A lifting tabletop hinges on its arms about one cross shaft. I need that shaft, 1,000 a year.

Everything is symmetrical about the table's centre line. The arms turn on the shaft through two bronze bushes with 16 mm bores, centred 102 mm out. The top holds it in two steel bosses, also bored 16 mm, which reach from 115 to 178 mm out. They are fixed in thin side plates 173.5 mm out, which may give little support against tilting. Washers of 24 mm diameter close the outer ends of the bosses and must keep the shaft in place; M8 bolts are used at the table's other pivots.

The worst case is 1,290 N on one bush with the other nearly unloaded. Motion is a slow swing of 44 degrees. The shaft is pushed in from one side after the frames are coated. Damp air; margin on yield 1.5.

I assume that the side plates don't resist tilting. The nearer one then carries 1,290 N x 275.5 / 347 = 1,020 N. At the bush, 71.5 mm further in, bending is 73 N·m. A solid 15.92 mm bar has 396 mm³, so the stress is 185 MPa. C45 steel, with a yield of about 340 MPa, gives a margin of 1.8.

The diameter leaves 0.08 mm in the bores, enough to slide through four of them in line. Both ends have 1.5 mm chamfers to find the way.

At 356 mm long, the shaft ends flush with the bosses, so the washers bear on these and trap it without squeezing the hinge. Each end is tapped M8, with the core hole 25 mm deep for a 20 mm bolt. The bar is cut, chamfered, ground and zinc plated.

The part in OpenSCAD (millimetres):

```openscad
// Top shaft.

$fn = 96;

BORE = 16;
SHAFT_PLAY = 0.08;
SHAFT_LEAD = 1.5;
BOSS_HEAD = 3;
TOP_FACE = 175;
BOLT_D = 8;
BOLT_L = 20;
TAP_DRILL_D = 6.8;
face = TOP_FACE;

eps = 0.01;

module shaft(r, half, lead) {
    rotate_extrude()
        polygon([
            [0, -half],
            [r - lead, -half],
            [r, -half + lead],
            [r, half - lead],
            [r - lead, half],
            [0, half]
        ]);
}

// Blind hole down from the top end of the shaft
module end_hole(d, depth) {
    translate([0, 0, face + BOSS_HEAD - depth])
        cylinder(h = depth + eps, d = d);
}

difference() {
    shaft((BORE - SHAFT_PLAY) / 2, face + BOSS_HEAD, SHAFT_LEAD);
    for (end = [0, 1])
        mirror([0, 0, end]) {
            end_hole(BOLT_D, BOLT_L + 1);
            end_hole(TAP_DRILL_D, BOLT_L + 5);
        }
}
```
